Mud and water thrown up by a robot's wheels must not get behind its body panels. This piece closes the gap round the top of each wheel. Measure from the wheel's centre, outward and up. The tyre is 180 mm in diameter and 50 wide, with shoulders rounded to 9 mm, and rises 15 mm. The front ones also turn up to 33 degrees about an upright axis 45 mm inboard.

The body's arch has a flat back face 16 mm outward, from 107 to 118 mm in radius, to which this part is fixed for good. Inboard, a splash roof belonging to the chassis ends at -12 mm. Its flat top lies 105 mm up, and over the wheel it is domed to a radius of 117 mm. The body is lowered over it, so the two can't be joined. Forty a year, one shape for all four wheels.

The liner is a thin arch about the wheel's axis, sintered in PA12 and painted. Forty a year won't pay for a forming tool.

Most of it is a 2 mm wall of 119 mm inner radius. Straight ahead at full bump the tyre reaches 105 mm. Steered to full lock it sweeps further, and still clears the wall by over 2 mm. Outward the wall tapers to 111 mm, so that its rim lands on the arch's flat back, where it is bonded.

The legs end 40 mm below the axle. Inboard of -10 mm only the crown remains, with a flat lip on each side. They run on to -30 mm and pass 1.5 to 2 mm above the splash roof, so water drips onto that roof and the body can still be lowered straight down. The shape is the same fore and aft, so one part fits all four wheels.

The wall alone would leave a way in on both sides of the crown. At 90 mm fore or aft of the axle its outside is only 81 mm up and the splash roof's underside 103 mm, so the inboard 15 mm of the tyre would throw mud through the 22 mm between them and behind the panels. A 2 mm web on the wall's inboard edge, from -10 to -8 mm, therefore fills both corners, from 10 mm below the axle up to 106.5 mm and out to 122 mm fore and aft. There it clears the frame of the body's side window by 0.9 mm. On top of it the 2 mm lip, out to 120 mm, runs inboard over the splash roof; without it the tyre would throw mud straight up through the 2 mm between web and roof.

Toward the robot's ends the body's skin lies further out, 10 mm beyond the lip and up to 27 mm beyond the web, and some mud can still pass there. The lip can't simply grow, since on the wheel's other side it would meet the splash roof's curb. To close that gap takes two mirrored liners instead of one shape, each for a front wheel and the rear wheel diagonally opposite; that choice is the lead engineer's.

The part in CadQuery (millimetres):

```python
"""Arch liner. About the axle, z outward from the wheel's middle plane, y up."""

import cadquery as cq

HUB_Z = 90
WHEEL_Y = 230
ARCH_BACK_Y = 246
TUBE = 20
MID_Z = 180
PLATE_T = 3
DECK_UNDER = MID_Z + TUBE / 2
DECK_TOP = DECK_UNDER + PLATE_T
APRON_Y = 218
APRON_T = 2


def block(x0, x1, y0, y1, z0, z1):
    return cq.Workplane("XY", origin=(x0, y0, z0)).box(x1 - x0, y1 - y0, z1 - z0, centered=False)


def turned(profile):
    """Revolves (diameter, height) corners about the axle."""
    return (
        cq.Workplane("XZ")
        .polyline([(d / 2, z) for d, z in profile])
        .close()
        .revolve(360, (0, 0, 0), (0, 1, 0))
    )


lip, apron = ARCH_BACK_Y - WHEEL_Y, APRON_Y + 2 - WHEEL_Y
roof = DECK_TOP + APRON_T + 1.5 - HUB_Z  # just above the splash roof

liner = (
    block(-122, 122, -10, roof, apron, apron + 2)  # a web fills the corners beside the crown
    .union(block(-120, 120, roof, roof + 2, -30, apron + 2))  # and a lip runs on over the splash roof
    .cut(cq.Workplane("XY", origin=(0, 0, -40)).circle(240 / 2).extrude(40))  # both start within the wall
    .union(turned([(222, lip), (229, lip), (229, lip - 2), (242, 2), (242, -30), (238, -30), (238, 1), (222, lip - 2)]))
    .cut(block(-130, 130, -130, -40, -60, 20))
    .cut(block(-130, 130, -130, roof, -60, apron))
)

result = liner
```
